At the end of each arm of a spraying drone, this part joins motor to tube and houses the motor's speed controller.

- Datum: tube axis is x, outward; the rotor's axis is z, at x = 0.
- Tube: carbon fibre, 40 mm outside, ending at x = 18. A lamp's 40 mm spigot follows at x = 35 to 45. A separate lower half clamps both from below; the two halves must not touch.
- Four M4 screws come up through the lower half at x = -60 and 14, y = ±25.6, into the motor's carrier. The carrier rests on this part at z = 43, and its screw bosses reach down to z = 36.
- Controller: potted board with its underside at z = 23.5; x = -82 to 40 at 40 mm wide, and x = -52 to 6 at 56 mm wide. It makes heat that must leave through this part.
- The motor lead, about 14 mm wide, comes up from the tube's end at x = 27.
- Load: 216 N of lift and 8.5 N m.
- Fertiliser and wash water; 18,000 a year.

Heat and clamping both point to metal, and 18,000 a year pays for a die, so this is a pressure die casting in A380. Its bare finish is to be tested in fertiliser. Wet aluminium corrodes fast against carbon, and this part covers the tube's last 106 mm. So the tube's designer is asked for an outer ply of glass cloth over the last 110 mm, still 40 mm outside to suit the bore here, and for epoxy on the cut edges. The lower half has a 5 mm peg in the tube, and the screws join that half to this part, so the peg must not touch carbon either: its hole is to be drilled at 6 mm, filled with epoxy and redrilled at 5.1 mm.

It is an open box from x = -88 to 46, 65 mm wide with 2.5 mm walls, and the carrier closes it at z = 43. The board is potted to the 2.5 mm shell over the tube and to a 3.5 mm floor on each side of it. Seven fins under the floor stand out beside the saddle. They end 1.4 mm inside the box's edge, so the box shades them from the rotor's downwash and only its eddies cool them; the controller's temperature in hover is still to be measured.

Below the floor a narrower saddle sits on the upper half of the tube. It ends 0.5 mm above the tube's axis, so the clamp closes on the tube and not on itself. The four screws run through posts inside the box, straight from clamp to carrier: one set of screws holds the tube, the base and the motor, and the lift doesn't bend the box. A 24 x 13 mm slot at x = 27 lets the lead in just beyond the tube's end. It lies below the board, so it must be stopped with putty round the lead before potting, or the resin runs out. The walls have 1.5 degrees of draft, with the bay on the core.

The model, in CadQuery:

```python
"""Motor base."""

import math
import cadquery as cq

DRAFT = 1
TUBE_D = 40  # over the glass ply that keeps the carbon off the casting
LEAD_SLOT = (24, 13, 4)
BASE_FROM, BASE_TO, BASE_HALF, BASE_STEP, BASE_TOP = -88, 46, 32.5, 20, 43
CAST_WALL, CAST_DRAFT = 2.5, 1.5
CLAMP_GAP = 0.5
CLAMP_SCREWS = [(x, y) for x in (-60, 14) for y in (-25.6, 25.6)]
LEAD_HOLE_X = 27
SEAT_BOSS_Z = 36

BASE_LONG, BASE_MID = BASE_TO - BASE_FROM, (BASE_FROM + BASE_TO) / 2


def tan(angle):
    return math.tan(math.radians(angle))


def outline(long, wide, radius=0):
    sketch = cq.Sketch().rect(long, wide)
    return sketch.vertices().fillet(radius).reset() if radius else sketch


def prism(x, y, long, wide, radius, z0, z1, draft=DRAFT):
    """The outline at z0, extruded to z1 and drawn in by the draft."""
    by = abs(z1 - z0) * tan(draft)
    end = outline(long - 2 * by, wide - 2 * by, radius and max(radius - by, 0.3))
    return (
        cq.Workplane()
        .placeSketch(outline(long, wide, radius), end.moved(cq.Location(cq.Vector(0, 0, z1 - z0))))
        .loft(ruled=True)
        .translate((x, y, z0))
    )


def screw_pins(z0, z1, d, draft=DRAFT):
    """A round of diameter d at z0 on each clamp screw, drawn in toward z1."""
    high = abs(z1 - z0)
    pin = cq.Solid.makeCone(d / 2, d / 2 - high * tan(draft), high, cq.Vector(0, 0, z0), cq.Vector(0, 0, z1 - z0))
    return cq.Workplane().pushPoints(CLAMP_SCREWS).eachpoint(lambda loc: pin.moved(loc))


def tube(x0, x1, d):
    return cq.Workplane("YZ", origin=(x0, 0, 0)).circle(d / 2).extrude(x1 - x0)


def base_room():
    wall = CAST_WALL + 0.5
    room = prism(
        BASE_MID, 0, BASE_LONG - 2 * CAST_WALL, 2 * (BASE_HALF - CAST_WALL), 7 - CAST_WALL,
        BASE_TOP, BASE_STEP + 3.5, CAST_DRAFT,
    ).union(
        prism(BASE_MID, 0, BASE_LONG - 2 - 2 * wall, 51 - 2 * wall, 0.3, BASE_STEP + 3.5, 13, CAST_DRAFT)
    )
    room = room.cut(tube(BASE_FROM, BASE_TO, TUBE_D + 2 * CAST_WALL))
    for x, y in CLAMP_SCREWS:
        room = room.cut(prism(x, 1.41 * y, 10, 1.18 * abs(y), 4, SEAT_BOSS_Z, 5, -CAST_DRAFT))
    return room


base = (
    prism(BASE_MID, 0, BASE_LONG, 2 * BASE_HALF, 7, BASE_TOP, BASE_STEP, CAST_DRAFT)
    .union(prism(BASE_MID, 0, BASE_LONG - 2, 51, 3, BASE_STEP, CLAMP_GAP, CAST_DRAFT))
    .union(screw_pins(BASE_STEP, CLAMP_GAP, 9.6))
)
for x in range(-47, 2, 8):  # cooling fins
    base = base.union(prism(x, 0, 2.8, 61, 0, BASE_STEP, 4, CAST_DRAFT))

base = base.cut(base_room()).cut(tube(BASE_FROM - 1, BASE_TO + 1, TUBE_D))

slot_long, slot_wide, slot_radius = LEAD_SLOT
base = base.cut(prism(LEAD_HOLE_X, 0, slot_wide, slot_long, slot_radius, 10, BASE_STEP + 4, -2))
base = base.cut(screw_pins(CLAMP_GAP, SEAT_BOSS_Z, 4.5, -0.8))

result = base
```
